A mobile robot's battery stands on the steel floor plate and must not shift when the robot brakes. Design what locates its foot.

- Battery: 130 mm (X, direction of travel) × 250 mm (Y) × 170 mm high, 9.6 kg, lifted out straight up by hand.
- A strap over the top holds it down. The strap's legs stand at Y ±126 from the battery's middle and already hold it sideways, so stay between them.
- The floor plate, 5 mm thick, has two openings 80 mm square, centred at Y ±56. Keep them open.
- Worst braking, 4.4 m/s² with an empty robot, pushes the battery along X with about 42 N.
- Production: 400 a year.

Only X needs holding, since the strap's legs take care of Y. A shallow channel does that: 2 mm S235, laser cut and bent up at two edges, then welded to the floor plate.

The walls stand 132 mm apart inside, which leaves the battery 1 mm on each side, so it drops in by hand. They are 30 mm high and 230 mm long. Even with all 42 N at the top edge, bending stays near 8 MPa. At 230 mm the tray ends 11 mm short of each strap leg.

Two 92 mm square windows lie over the floor's 80 mm openings. They leave a 6 mm step all round, where a weld can lie beside the sheet without standing above it and lifting the battery.

The part in FreeCAD (millimetres):

```python
"""Battery tray."""

import FreeCAD as App
import Part
from FreeCAD import Vector

BATTERY = (130, 250, 170)
BATTERY_PLAY = 1
BOX_T = 2
BATTERY_WINDOW, BATTERY_WINDOW_PITCH = 80, 112


def trough(half, length, height, z, radius):
    """Block centred on the Y axis, standing on z, with its two long bottom edges rounded."""
    block = Part.makeBox(2 * half, length, height, Vector(-half, -length / 2, z))
    edges = [
        e for e in block.Edges
        if abs(e.CenterOfMass.z - z) < 0.01 and abs(abs(e.CenterOfMass.x) - half) < 0.01
    ]
    return block.makeFillet(radius, edges)


half = BATTERY[0] / 2 + BATTERY_PLAY + BOX_T
length = BATTERY[1] - 20
outside = trough(half, length, 30, 0, 2 * BOX_T)
inside = trough(half - BOX_T, length, 30, BOX_T, BOX_T)
tray = outside.cut(inside)

size = BATTERY_WINDOW + 12
window = Part.makeBox(size, size, BOX_T, Vector(-size / 2, -size / 2, 0))
corners = [e for e in window.Edges if abs(e.CenterOfMass.z - BOX_T / 2) < 0.01]
window = window.makeFillet(20, corners)
for y in (-BATTERY_WINDOW_PITCH / 2, BATTERY_WINDOW_PITCH / 2):
    tray = tray.cut(window.translated(Vector(0, y, 0)))

result = tray.removeSplitter()
Part.show(result)
```
